- Carries a painting robot's forearm on its elbow reducer, and forms a purged room for motors.
- Datum: elbow axis = y, toward the upper arm; x forward, z up.
- Reducer: 210 pilot, 250 flange seated at y = 164, twelve M10 on 231.
- Elbow motor: axis x = -108, z = 0; 110 pilot, face y = 91, four M8 on 145; reaches y = -117.
- Forearm root: x = 226 to 262, y = -125 to 151, z = -122 to 113. Eight M8 at y = -116.5 and 140, z = -106, -20, 66, 100; 6 mm pins at z = -62. Gasket 0.5.
- Motors behind the root reach back to x = 28.
- Upper arm's stop pin: 34 across, radius 174, tip y = 177; stops at ±167° with 18.5 kN.
- Hose bracket: back face y = 139, M6 at (x, z) = (230, 149), (257, 152); 250 N.
- Peak torque 2450 N m; the weight of forearm, wrist and 15 kg tool adds about 700 N m when they are level.
- 400 a year.

The housing must join two large machined faces at right angles and stay airtight, so it is one cored sand casting in A356, with walls of about 8 mm. A die wouldn't pay at 400 a year.

The far side is open under a flat cover. The elbow motor goes in there; the core leaves there and through the front. The motor's pad is 25 mm thick and stands on the wall round its pinion.

In front, cheek, roof and chin form a hood over the forearm's root, with 1 mm of gap. The root bolts to a milled face at x = 225.5, which leaves room for the 0.5 mm gasket.

A cast lug, about 46 mm wide at its foot, meets the stop pin at both ends of travel. The pin then stands 13° off the lug's middle, so the lever is 174 × cos 13° = 170 mm. Peak torque and weight can push the same way, which gives (2450 + 700)/0.170 = 18.5 kN. An ear on the sloping roof takes the hose bracket, so its screws don't pierce the purged room.

CAD program (CadQuery, mm):

```python
"""Elbow housing."""

import math
import cadquery as cq

PITCH = {3: 0.5, 4: 0.7, 5: 0.8, 6: 1, 8: 1.25, 10: 1.5, 12: 1.75, 16: 2, 20: 2.5}  # ISO 261
PILOT_PLAY = 0.2
DRAFT = 1.5
FLAT_SEAL = 0.5


class TRAVEL:  # from the stretched, upright arm
    elbow = 165
    overrun = 2


class MID_MOTOR:
    frame = 130
    diagonal = 164
    pilot = 110
    pcd = 145
    m = 8


class J3:
    od = 250
    body = 210
    length = 73
    flange = (23, 48)
    case = (12, 231, 10)
    module = 2
    wheel = 84
    pinion = 24
    motor = MID_MOTOR
    room = 200
    floor = 99
    seat = 121


class SUN:
    bore = 74


class TUBE:
    seal = (70, 90, 10)


class GREASE:
    inlet = (-20, -64)  # in beside the motor


class POST:
    m = 6
    stud = 8


class STOP_PIN:  # of the elbow
    proud = 35
    sleeve = (34, 30)
    radius = 174


class ARM:
    inner = 212
    mark_pin = 7.5


class GUSSET:  # carries the elbow's clamp
    face = 145
    thick = 6
    foot = 111


class ELBOW:
    near = 160
    parting = 150
    far = -125
    drum = (-72, 5)
    radius = 155
    far_radius = 146
    shoulder = 160
    front = 226
    wall = 8
    ledge = 20
    edge = 8
    boss = 280
    boss_top = 206
    boss_back = 134
    mouth = (-108, 132, -116, 106)
    hatch_front = 202
    post = (60, 62)
    screws = ((140, -116.5), (-106, -20, 66, 100))
    dowel_z = -62
    mark = (6, 182)
    lug = 178
    motor_pad = 28  # the motor's pad stands on the wall round its pinion
    pinion_boss = 77


class HOOD:  # cheek, roof and chin close over the forearm's root
    front = 266
    under = -134
    top = 125
    far_ease = 3
    socket = (152, -123, 114)  # near side, floor, ceiling
    corner = 11


class EAR:  # on the roof, behind the hose bracket: along the slope, and above it
    rear = (56, 17)
    front = (106, 36)
    thick = 20
    ledge = 2
    screws = ((70, 10), (95, 21))


class PORT:  # M10 x 1
    m = 10
    pitch = 1


def sin(degrees):
    return math.sin(math.radians(degrees))


def cos(degrees):
    return math.cos(math.radians(degrees))


def tan(degrees):
    return math.tan(math.radians(degrees))


def polar(radius, degrees):
    return radius * cos(degrees), radius * sin(degrees)


def centre_distance(joint):
    return joint.module * (joint.wheel + joint.pinion) / 2


def facing(mouth, out, x_dir=None):
    return cq.Location(cq.Plane(cq.Vector(*mouth), x_dir, cq.Vector(*out)))


UP, DOWN, AHEAD, BEHIND, NEAR, FAR = (0, 0, 1), (0, 0, -1), (1, 0, 0), (-1, 0, 0), (0, 1, 0), (0, -1, 0)
J3_IN_ELBOW = facing((0, ARM.inner, 0), FAR, cq.Vector(*BEHIND))


# Each cut is its (r, z) profile from the mouth inwards, its mouths and the way out.
def thread(mouths, out, m, depth, pitch=0):
    pitch = pitch or PITCH[m]
    r, core, end = m / 2, (m - pitch) / 2, -depth - 2 * pitch
    return [(0, 0), (r, 0), (r, -depth), (core, -depth), (core, end), (0, end - core / tan(70))], mouths, out


def reamed(mouths, out, d, depth, point=140):
    r, end = d / 2, -depth - 1
    return [(0, 0), (r, 0), (r, end), (0, end - r / tan(point / 2))], mouths, out


def recess(mouths, out, d, depth):
    return [(0, 0), (d / 2, 0), (d / 2, -depth), (0, -depth)], mouths, out


def spot(mouths, out, d, depth):
    """A spot face or counterbore."""
    return recess(mouths, out, d, depth)


def seat(mouths, out, d, depth, lead=0.5):
    """An H7 bore with a lead-in."""
    r = d / 2
    return [(0, 0), (r + lead, 0), (r, -lead), (r, -depth), (0, -depth)], mouths, out


def circle_of(pattern, z, centre=(0, 0)):
    """The points of a bolt circle (count, diameter, thread), the first at half a step."""
    count, d = pattern[:2]
    first = 180 / count
    return [(centre[0] + d / 2 * cos(first + 360 * k / count), centre[1] + d / 2 * sin(first + 360 * k / count), z) for k in range(count)]


def machine(part, cuts, at=cq.Location()):
    """Takes the holes and seats, given in the frame at, out of the part."""
    for profile, mouths, out in cuts.values():
        tool = cq.Workplane("XZ").polyline(profile).close().revolve(360, (0, 0, 0), (0, 1, 0)).val()
        part = part.cut(cq.Compound.makeCompound([tool.moved(at * facing(p, out)) for p in mouths]))
    return part


def panel(x0, x1, y0, y1, radius=0):
    sketch = cq.Sketch().push([((x0 + x1) / 2, (y0 + y1) / 2)]).rect(x1 - x0, y1 - y0).reset()
    return sketch.vertices().fillet(radius).reset() if radius else sketch


def centred(x, y, length, width, radius=0):
    return panel(x - length / 2, x + length / 2, y - width / 2, y + width / 2, radius)


def side(y):
    """The plane at y, with x and z as its axes; it faces -y."""
    return cq.Workplane("XZ", origin=(0, y, 0))


def across(x):
    return cq.Workplane("YZ", origin=(x, 0, 0))


def tip_radius(module, teeth):
    return module * (teeth / 2 + 1)


def case_side_cuts(j):
    """What carries a reducer's case and its motor."""
    motor, axis = j.motor, (centre_distance(j), 0)
    return {
        "case pilot": seat([(0, 0, j.flange[1])], DOWN, j.body + PILOT_PLAY, j.length + 1 - j.flange[1], 1),
        "gear room": recess([(0, 0, j.length + 1)], DOWN, j.room, j.floor - j.length - 1),
        "seal seat": seat([(0, 0, j.floor)], DOWN, TUBE.seal[1], TUBE.seal[2] + 0.5, 1),
        "tube way": recess([(0, 0, j.floor + TUBE.seal[2] + 0.5)], DOWN, SUN.bore, j.seat - j.floor - 7),
        "case threads": thread(circle_of(j.case, j.flange[1]), DOWN, j.case[2], 2.5 * j.case[2] - 7),
        "motor pilot": seat([(*axis, j.seat)], UP, motor.pilot, 6),
        "motor face": recess([(*axis, j.seat + 3)], UP, motor.diagonal + 3, 3),
        "pinion way": recess([(*axis, j.seat - 6)], UP, 2 * tip_radius(j.module, j.pinion) + 7, j.seat - j.length - 7),
        "motor threads": thread(circle_of((4, motor.pcd), j.seat, centre=axis), UP, motor.m, 1.25 * motor.m + 5.5),
        "grease inlet face": spot([(*GREASE.inlet, j.seat + 3)], UP, 18, 2),
        "grease inlet": thread([(*GREASE.inlet, j.seat + 1)], UP, PORT.m, j.seat - j.floor + 4, PORT.pitch),
    }


MARK_SEAT = {"mark thread": thread([(0, 0, 0)], UP, 4, 7.5), "mark pin hole": reamed([(ARM.mark_pin, 0, 0)], UP, 3, 6.5, point=118)}
CHIN_SLOPE, ROOF_SLOPE = ((ELBOW.radius - abs(z - ELBOW.drum[1])) / (HOOD.front - ELBOW.shoulder) for z in (HOOD.under, HOOD.top))


def elbow_outline(radius, front, corner=0, ease=0):
    """ease: how much further out chin and roof stand, where they have less draft than the drum."""
    x, z = ELBOW.drum
    chin, roof = ([(ELBOW.shoulder + ease / slope, z + s * radius), (front, z + s * (radius + ease - (front - ELBOW.shoulder) * slope))] for s, slope in ((-1, CHIN_SLOPE), (1, ROOF_SLOPE)))
    wire = (
        cq.Workplane("XY")
        .polyline([(x, z - radius), *chin, *roof[::-1], (x, z + radius)])
        .threePointArc((x - radius, z), (x, z - radius))
        .close()
        .val()
    )
    sketch = cq.Sketch().face(wire)
    return sketch.vertices(">X").fillet(corner).reset() if corner else sketch


def elbow_loft(*sections):
    """Joins outlines, each given with its y."""
    return cq.Workplane("XZ").placeSketch(*[sketch.moved(cq.Location((0, 0, -y))) for y, sketch in sections]).loft(ruled=True)


def socket_outline():
    """The hood's socket, which is open to the far side"""
    near, low, high = HOOD.socket
    return panel(ELBOW.far - 30, near, low, high, HOOD.corner)


def ear_outline():
    (x0, rear), (x1, front) = EAR.rear, EAR.front
    return cq.Sketch().polygon([(x0, -6), (x1, -6), (x1, front), (x0, rear), (x0, -6)]).vertices("not <Y").fillet(8).reset()


def elbow_hatch(inset=0):
    return elbow_outline(ELBOW.far_radius - inset, ELBOW.hatch_front - inset, 12)


HATCH_LINE = ELBOW.far_radius - 10
ELBOW_SCREWS = ([(ELBOW.drum[0] + polar(HATCH_LINE, a)[0], ELBOW.drum[1] + polar(HATCH_LINE, a)[1]) for a in range(90, 271, 45)]
                + [(x, ELBOW.drum[1] + s * z) for s in (-1, 1) for x, z in ((40, HATCH_LINE), (150, HATCH_LINE), (ELBOW.hatch_front - 10, 50))])
FOREARM_SCREWS = [(y, z) for y in ELBOW.screws[0] for z in ELBOW.screws[1]]
FOREARM_DOWELS = [(y, ELBOW.dowel_z) for y in ELBOW.screws[0]]
EAR_IN_ELBOW = (cq.Location((ELBOW.shoulder, 0, ELBOW.drum[1] + ELBOW.radius), (0, 1, 0), math.degrees(math.atan(ROOF_SLOPE)))
                * cq.Location((0, 0, EAR.ledge)))
EAR_FACE = GUSSET.face - GUSSET.thick
ELBOW_FLOOR = ARM.inner - J3.seat - 3
ELBOW_FACE, BOSS_FOOT, MARK_PAD = ELBOW.front - FLAT_SEAL, ELBOW.near - 10, ELBOW.boss / 2 + 3.5
MARK_IN_ELBOW = (J3_IN_ELBOW * cq.Location((0, 0, 0), (0, 0, 1), ELBOW.mark[0])
                 * cq.Location((MARK_PAD - (ELBOW.mark[1] - BOSS_FOOT) * tan(DRAFT), 0, ARM.inner - ELBOW.mark[1]), (0, 1, 0), 90 + DRAFT))
LUG_HALF = STOP_PIN.radius * sin(TRAVEL.elbow + TRAVEL.overrun) - STOP_PIN.sleeve[0] / 2 + (ARM.inner - STOP_PIN.proud - BOSS_FOOT) * tan(DRAFT)  # at its foot
REDUCER_CUTS = {
    "case seat": recess([(0, 0, ARM.inner - ELBOW.boss_top)], DOWN, J3.od + 2, J3.flange[1] - ARM.inner + ELBOW.boss_top),
    **case_side_cuts(J3),
}
ELBOW_CUTS = {
    "cover threads": thread([(x, ELBOW.far, z) for x, z in ELBOW_SCREWS], FAR, 6, 12),
    "post face": spot([(ELBOW.post[0], ELBOW_FLOOR, ELBOW.post[1])], FAR, 18, 2),
    "post thread": thread([(ELBOW.post[0], ELBOW_FLOOR + 2, ELBOW.post[1])], FAR, POST.m, POST.stud + 2),
    "forearm threads": thread([(ELBOW_FACE, *p) for p in FOREARM_SCREWS], AHEAD, 8, 18),
    "forearm dowel holes": reamed([(ELBOW_FACE, *p) for p in FOREARM_DOWELS], AHEAD, 6, 11),
}
EAR_CUTS = {"bracket threads": thread([(x, EAR_FACE, z) for x, z in EAR.screws], NEAR, 6, 12)}


def elbow_outside():
    e = ELBOW
    housing = (
        side(e.parting)
        .placeSketch(elbow_outline(e.radius, HOOD.front + 1))
        .extrude(e.parting - e.near, taper=DRAFT)
        .faces(">Y").edges("not >X").fillet(e.edge)
        .cut(across(HOOD.front).rect(400, 400).extrude(10))
    )
    housing = housing.union(elbow_loft(
        (e.far, elbow_outline(e.far_radius, HOOD.front, ease=HOOD.far_ease)),
        (e.parting, elbow_outline(e.radius, HOOD.front)),
    ))
    boss = cq.Sketch().circle((e.boss + 3) / 2)
    lug = panel(120, e.lug, -LUG_HALF, LUG_HALF, 6)  # meets the upper arm's stop pin
    mark = panel(120, MARK_PAD, -16, 16, 3).moved(cq.Location((0, 0, 0), (0, 0, 1), 180 + e.mark[0]))
    for shape in (boss, lug, mark):
        housing = housing.union(side(BOSS_FOOT).placeSketch(shape).extrude(BOSS_FOOT - e.boss_top, taper=DRAFT))
    ear = side(e.parting).placeSketch(ear_outline()).extrude(e.parting - EAR_FACE + EAR.thick, taper=DRAFT)
    return housing.union(cq.Workplane(obj=ear.val().moved(EAR_IN_ELBOW)))


def elbow_room():
    e = ELBOW
    room = elbow_loft(
        (e.far + 18, elbow_outline(e.far_radius - e.wall, e.front - 26, 8)),
        (e.near - e.wall, elbow_outline(e.radius - e.wall, e.front - 26, 8)),
    )
    room = room.union(side(e.far + 30).placeSketch(elbow_hatch(e.ledge)).extrude(40))
    room = room.union(across(e.front - 40).placeSketch(panel(*e.mouth, 8)).extrude(50))
    motor_x = -centre_distance(J3)
    for boss, depth in ((cq.Sketch().circle((J3.body + 18) / 2), 60),
                        (centred(motor_x, 0, J3.motor.frame, J3.motor.frame, 16), e.motor_pad),
                        (cq.Sketch().push([(motor_x, 0)]).circle(e.pinion_boss / 2).reset(), e.near - ELBOW_FLOOR)):
        room = room.cut(side(ELBOW_FLOOR).placeSketch(boss).extrude(-depth, taper=-2))
    return room.cut(side(e.boss_back).circle((e.boss - 28) / 2).extrude(-20, taper=-20))


housing = elbow_outside().cut(elbow_room())
housing = housing.cut(across(ELBOW_FACE).placeSketch(socket_outline()).extrude(HOOD.front - ELBOW_FACE))
gusset_room = cq.Workplane("XY").placeSketch(panel(0, GUSSET.foot, EAR_FACE, ELBOW.near)).extrude(EAR.front[1])
housing = housing.cut(cq.Workplane(obj=gusset_room.val().moved(EAR_IN_ELBOW)))
housing = machine(housing, REDUCER_CUTS, J3_IN_ELBOW)
housing = machine(housing, ELBOW_CUTS)
housing = machine(housing, EAR_CUTS, EAR_IN_ELBOW)
housing = machine(housing, MARK_SEAT, MARK_IN_ELBOW)

result = housing
```
